Rain running down a cabinet wall has to be led round an access panel, and this is the upright side strip of the frame that does it. The frame measures 686 × 282 mm outside, and this strip takes a 282 mm side; from the middle of its outer edge, the panel's edge lies 23.5 mm inward, the panel's screw heads stand 10 mm off the wall, and the wall has two 6.6 mm holes at ±60 mm, 9 mm in. At both ends it meets a level strip at a 45° corner, whose 2 mm thick upstand starts 120 mm from the middle and runs across the end of this one; 600 a year, outdoors.

Water must be stopped before it reaches the panel, so the strip is an angle: a flange flat on the wall and an upstand along its inner edge. The upstand's face is 21 mm in from the outer edge, 2.5 mm clear of the panel. It stands 16 mm off the wall, 6 mm higher than the screw heads.

The ends are mitred in the flat blank, 0.3 mm short of the corner, so two coated strips still close. A relief ends each mitre before the fold. The upstand is 239.4 mm long and stops 0.3 mm short of the level strips' upstands, which cover its ends.

It is 2 mm DC01, laser cut and folded once with a 2 mm inside radius. Two 6 mm holes take flush self-clinching M6 studs, which pass through the wall and leave no screw heads in the water's way. Powder coat protects it.

The part in CadQuery (millimetres):

```python
"""Short gutter."""

import cadquery as cq

SHEET = 2
GUTTER_H = 282
GUTTER_T = SHEET
FLANGE, UPSTAND = 19, 16
SHORT_STUDS = (-60, 60)
STUD_EDGE = 9
length = GUTTER_H
studs = SHORT_STUDS
lap = 0

t, tip, mitre = GUTTER_T, length / 2 - 0.3, FLANGE - 1.5 * GUTTER_T
end = tip - FLANGE - t + lap

p = (
    cq.Workplane("YZ")
    .lineTo(-FLANGE + t, 0)
    .tangentArcPoint((-FLANGE - t, 2 * t), relative=False)
    .lineTo(-FLANGE - t, UPSTAND)
    .lineTo(-FLANGE, UPSTAND)
    .lineTo(-FLANGE, 2 * t)
    .tangentArcPoint((-FLANGE + t, t), relative=False)
    .lineTo(0, t)
    .close()
    .extrude(tip, both=True)
)

half = [(end, -2 * FLANGE), (end, -mitre), (tip - mitre, -mitre), (tip, 0)]  # a relief ends each mitre
outline = (
    cq.Workplane("XY")
    .polyline(half + [(-x, y) for x, y in reversed(half)])
    .close()
    .extrude(UPSTAND)
)
p = p.intersect(outline)

holes = (
    cq.Workplane("XY")
    .pushPoints([(x, -STUD_EDGE) for x in studs])
    .circle(3)
    .extrude(UPSTAND)
)
result = p.cut(holes)
```
